- Connects the free end of a gooseneck tube to the plastic cradle that holds a microphone.
- Datum: the shoulder where the tube's ribbed part ends, 6 mm in diameter. From there a plain end, 5.2 mm in diameter and 8 mm long, enters this part and is bonded.
- At the other end, in line: a cradle boss 9.2 mm in diameter with a blind hole of 6.1 to 6.2 mm, 6.4 mm deep, also bonded.
- Worst push: 2.7 N sideways, 29 mm beyond the boss's face.
- It rides at the tip of the arm, so every gram counts.
- Black, in sight, exposed to breath.
- 20,000 a year.

Two bonded joints in line, both round, make this a bar-turned piece. Brass C360 cuts fast and takes black paint.

The sleeve is 7 mm in diameter and 13.5 mm long, a little over the tube's 6 mm. Its seat is drilled 5.4 mm wide and 8.3 mm deep: 0.2 mm for epoxy on the diameter, and room for the whole plain end. The wall there is 0.8 mm.

A spigot of 5.8 x 6 mm enters the boss and stops short of the hole's bottom, so the shoulder seats on the boss's face. It is knurled to key the epoxy; the hole leaves room for the crests.

A 4 mm bore runs right through. Beyond the seat it removes about 135 mm3, or 1.1 g, from the arm's tip. The spigot is still lightly loaded: 2.7 N x 29 mm / 14.8 mm3 = 5 MPa.

The model, in FreeCAD:

```python
"""Ferrule. The neck's rolled end is bonded in its bore; the knurl that keys the epoxy in the cradle's boss is drawn smooth."""

from math import radians, tan

import FreeCAD as App
import Part
from FreeCAD import Vector

FITTING_D = 7
FERRULE_L = 13.5
TAIL_L = 8
TAIL_HOLE = 5.4
FITTING_BORE = 4
SPIGOT_D = 5.8
SPIGOT_L = 6
FERRULE = [(FITTING_D - 0.4, 0), (FITTING_D, 0.2), (FITTING_D, FERRULE_L), (SPIGOT_D, FERRULE_L),
           (SPIGOT_D, FERRULE_L + SPIGOT_L - 0.4), (SPIGOT_D - 0.6, FERRULE_L + SPIGOT_L)]


def turned(outside):
    """A round piece from its outside (diameter, z)."""
    points = [(0, outside[0][1]), *[(d / 2, z) for d, z in outside], (0, outside[-1][1])]
    outline = Part.makePolygon([Vector(r, 0, z) for r, z in points + points[:1]])
    return Part.Face(outline).revolve(Vector(0, 0, 0), Vector(0, 0, 1), 360)


def drill_hole(d, depth):
    """A drilled hole with its 118 degree point, from z = 0 up."""
    return turned([(d, 0), (d, depth), (0.1, depth + (d - 0.1) / 2 * tan(radians(31)))])


ferrule = (
    turned(FERRULE)
    .cut(Part.makeCylinder(FITTING_BORE / 2, FERRULE_L + SPIGOT_L))
    .cut(drill_hole(TAIL_HOLE, TAIL_L + 0.3))
)

result = ferrule
Part.show(result)
```
